- The core of a magnetic front wheel; it holds the magnets between two steel discs, 67 mm across, that clamp on its faces.
- Six disc magnets, 18 mm across and 12 mm long, all magnetised along the wheel's axis. They must reach from one steel disc to the other, and nothing beside them may short their flux.
- Datum: the wheel's axis, with the key at 0 degrees. Shaft 11.98 mm, key 4 mm wide and 1.5 mm proud.
- Three M3 screws join the discs at radius 26 mm, at 30, 150 and 270 degrees.
- A rubber tread, bore 60 mm and 12 mm wide, is glued round it.
- Drive torque about 5 N m before the tyre slips.
- Wet, gritty work. Two per crawler, 200 a year.

Steel here would short the magnets, so the hub is 6061 aluminium, which carries no flux. It is turned to 59.9 mm for the tread and to a width of 12 mm, the magnets' own length, so both steel discs can seat on them.

Six pockets of 18.2 mm go right through at a radius of 19.5 mm. That radius shares out the metal: 1.3 mm stays between neighbouring pockets and 1.35 mm outside them. The walls are thin, but the clamped discs support them on both faces.

The screw holes lie between pockets, with about 2.5 mm to the nearest. The broached keyway points at a pocket and still leaves 2.6 mm. Pockets and screw holes are milled after turning, and anodising protects the hub from water.

The part in CadQuery (millimetres):

```python
"""Wheel hub."""

import cadquery as cq

CLEAR = {2: 2.4, 2.5: 2.9, 3: 3.4, 4: 4.5}
LEAD_IN = 0.4
KEY_W = 4
KEYWAY_OVER = 1.8
TREAD_W = 12
STUB_D = 12
HUB_D, FRONT_MAGNET_D, FRONT_MAGNETS, FRONT_MAGNET_R = 60, 18, 6, 19.5  # a wheel pulls 310 N on bare steel and 250 N through 0.3 mm of paint
FRONT_SCREW_R = 26


def keyway(bore, width, over, length):
    return cq.Workplane("XY").box(bore / 2 + over, width, length, centered=(False, True, False))


pocket_d = FRONT_MAGNET_D + 0.2

hub = (
    cq.Workplane("XY")
    .circle((HUB_D - 0.1) / 2)
    .circle(STUB_D / 2)
    .extrude(TREAD_W)
    .edges("%CIRCLE")
    .chamfer(LEAD_IN)
    .cut(keyway(STUB_D, KEY_W, KEYWAY_OVER, TREAD_W))
)
hub = (
    hub.faces(">Z")
    .workplane(origin=(0, 0, TREAD_W))
    .polarArray(FRONT_MAGNET_R, 0, 360, FRONT_MAGNETS)
    .cskHole(pocket_d, pocket_d + 2 * LEAD_IN, 90)
)
hub = (
    hub.faces(">Z")
    .workplane(origin=(0, 0, TREAD_W))
    .polarArray(FRONT_SCREW_R, 30, 360, 3)
    .hole(CLEAR[3])
)

result = hub
```
